- One of the two equal rims of a free-running wheel in a robot's track; 60,000 a year.
- The track rolls on the rim at a diameter of 47 mm. Its guide horns run between the two rims.
- Bearing on the wheel's axis: 7 mm outside, 2.5 wide, with a flange 8.2 × 0.6 that lies on the disc's outward face. It must not creep in its seat.
- Spacers between the rims: three hexagon pillars, 4.7 across flats, threaded M3, at radius 8.25, 120° apart. Screw heads are 5.5 across.
- The two rims must be easy to line up by angle while they are screwed together.
- Load: up to 75 N on the wheel, half of it on each disc.
- Ten wheels go on a light chassis, so grams count.
- Dry floors and dust.

At 60,000 a year a flat disc belongs in a press tool. I stamp it from 5052-H32, 2 mm thick. The bearing is 1.9 mm wide behind its flange, so it stays within the sheet.

Three windows, from radius 11 to 18.7 and 72° wide, take out about 2.3 g, a quarter of a plain disc. They leave a rim 4.8 mm wide and three spokes about 9.6 mm across at their narrowest. The pillar holes, 3.2 mm, lie in line with the spokes. Their screw heads stay 1.4 mm clear of the bearing's flange.

A punched hole is too coarse for a bearing seat, and anodising would change its size. The disc is therefore stamped, tumbled and anodised first. Then the seat is reamed in a jig to 6.99 mm, a light press on the 7 mm ring, with a 0.3 mm chamfer to start it. Its limits are those of N7, 6.981 to 6.996 mm, since the outer ring turns under its load and would creep in a looser seat. A 2.5 mm index hole on one spoke takes a pin that lines up both rims.

The part in FreeCAD (millimetres):

```python
"""Wheel disc."""

from math import cos, radians, sin

import FreeCAD as App
import Part
from FreeCAD import Vector

DISC_T = 2
WHEEL_D, WHEEL_BOLTS_R, WHEEL_WINDOW = 47, 8.25, (11, 18.7, 72)  # window: inner and outer radius, angle
DISC_HOLE, INDEX_R, INDEX_HOLE, WINDOW_CORNER = 3.2, 17, 2.5, 1
BEARING_D = 7
BEARING_SEAT = BEARING_D - 0.01  # N7, a light press; the flanges locate the wheel, and the axle's shoulder and end screw keep the rings in
LEAD_IN = 0.3


def polar(centre, radius, angle):
    return centre + Vector(radius * cos(radians(angle)), radius * sin(radians(angle)), 0)


def nearest(shapes, point):
    return min(shapes, key=lambda shape: shape.distToShape(Part.Vertex(point))[0])


def disc_piercing(bolts_r, window):
    """Three windows, a pillar hole on each spoke, and the index hole."""
    inner, outer, angle = window
    origin = Vector(0, 0, 0)
    start, end = 60 - angle / 2, 60 + angle / 2
    outline = Part.Wire([
        Part.LineSegment(polar(origin, inner, start), polar(origin, outer, start)).toShape(),
        Part.Arc(polar(origin, outer, start), polar(origin, outer, 60), polar(origin, outer, end)).toShape(),
        Part.LineSegment(polar(origin, outer, end), polar(origin, inner, end)).toShape(),
        Part.Arc(polar(origin, inner, end), polar(origin, inner, 60), polar(origin, inner, start)).toShape(),
    ])
    one = Part.Face(outline).extrude(Vector(0, 0, DISC_T))
    one = one.makeFillet(WINDOW_CORNER, [e for e in one.Edges if e.BoundBox.ZLength > DISC_T / 2])

    piercing = []
    for turn in (0, 120, 240):
        piercing.append(one.rotated(origin, Vector(0, 0, 1), turn))
        piercing.append(Part.makeCylinder(DISC_HOLE / 2, DISC_T, polar(origin, bolts_r, turn)))
    piercing.append(Part.makeCylinder(INDEX_HOLE / 2, DISC_T, Vector(INDEX_R, 0, 0)))
    return piercing


piercing = disc_piercing(WHEEL_BOLTS_R, WHEEL_WINDOW)
disc = Part.makeCylinder(WHEEL_D / 2, DISC_T)
disc = disc.cut([Part.makeCylinder(BEARING_SEAT / 2, DISC_T)] + piercing)
disc = disc.Solids[0]
circles = [e for e in disc.Edges if isinstance(e.Curve, Part.Circle)]
disc = disc.makeChamfer(LEAD_IN, [nearest(circles, Vector(0, 0, DISC_T))])

result = disc
Part.show(result)
```
